This piece joins one folding arm of a large multirotor drone to the centre frame. Distances run inward from its outer end.
- The frame is two flat plates, 45 mm apart, above and below the piece. Both have M5 clearance holes at 94 and 138 mm, 15.5 mm either side of the arm's line.
- The arm's hinge ends in a plug 40.8 mm square and 34 mm long, with its corners rounded to a 50 mm circle, which enters the outer end. Each of its four faces has M5 threads on the centre line at 8 and 28 mm.
- A cable bundle of 11.5 mm runs from the hinge into the frame along the arm's line.
- The rotor pulls up with 260 N at its peak, 715 mm beyond the outer end.
- Outdoors, with water spray.
- 800 a year.

The piece has to be hollow for the plug and the cables, and flat on top and bottom for the plates. Square box section gives all of that from the saw. I choose 45 x 45 x 2 mm in 6061-T6: the 41 mm inside leaves 0.1 mm round the plug. The usual tolerances on an extrusion's width and wall add up to more than that, and a tight beam would not take the plug. So the order must state an inside of 41.0 to 41.3 mm, and a 40.9 mm square gauge, with its corners rounded like the plug's to clear the 0.5 mm radii inside the beam, must enter the outer end of each beam once it is drilled and deburred.

The moment peaks at the outer row of frame bolts: 260 N x 809 mm = 210 N m. With the holes taken out, the section modulus there is about 3,350 mm³, so the stress is 63 MPa against a yield of 240.

Frame bolts would crush a hollow section. I open their holes to 8.2 mm in the top wall only, so that a tubular spacer drops in, stands on the bottom wall and takes the clamping force. The bottom holes stay at 5.5 mm. Eight more 5.5 mm holes, two in each face, take the plug's screws. The length is 150 mm, which leaves 12 mm behind the last bolts. All holes are drilled in a jig, and the beam is anodised.

CAD program (FreeCAD, mm):

```python
"""Short beam."""

import FreeCAD as App
import Part
from FreeCAD import Vector

BEAM, BEAM_WALL = 45, 2
SHORT_BEAM = 150
BEAM_BOLT_X, BEAM_BOLT_Y = (12, 56), 15.5  # from the inner end
SPACER_HOLE = 8.2
PLUG_SCREWS = (-8, -28)
CLEAR = {3: 3.4, 4: 4.5, 5: 5.5}
Y = Vector(0, 1, 0)
Z = Vector(0, 0, 1)
SIDES = (-1, 1)


def rod(start, direction, diameter, length):
    return Part.makeCylinder(diameter / 2, length, Vector(*start), direction)


def rounded_bar(width, height, radius, length):
    """A bar from x = -length to 0, centred on the X axis, its long edges rounded."""
    bar = Part.makeBox(length, width, height, Vector(-length, -width / 2, -height / 2))
    long_edges = [e for e in bar.Edges if e.BoundBox.XLength > length / 2]
    return bar.makeFillet(radius, long_edges)


def box_section(width, height, wall, length):
    outer = rounded_bar(width, height, wall + 0.5, length)
    inner = rounded_bar(width - 2 * wall, height - 2 * wall, 0.5, length)
    return outer.cut(inner)


def drilled(blank, holes):
    """holes: (mouth, direction, diameter, depth)."""
    part = blank
    for hole in holes:
        part = part.cut(rod(*hole))
    return part


def spacer_holes(mouth, direction, d, depth):
    """A bolt's hole through a box section, opened up in the first wall for its spacer."""
    return [(mouth, direction, CLEAR[d], depth), (mouth, direction, SPACER_HOLE, 2 * BEAM_WALL)]


def beam_holes(length):
    top = BEAM / 2
    holes = [hole for x in BEAM_BOLT_X for s in SIDES for hole in spacer_holes((x - length, s * BEAM_BOLT_Y, top), -Z, 5, BEAM)]
    holes += [hole for x in PLUG_SCREWS for hole in (((x, top, 0), -Y, CLEAR[5], BEAM), ((x, 0, top), -Z, CLEAR[5], BEAM))]
    return holes


length = SHORT_BEAM

result = drilled(box_section(BEAM, BEAM, BEAM_WALL, length), beam_holes(length))
Part.show(result)
```
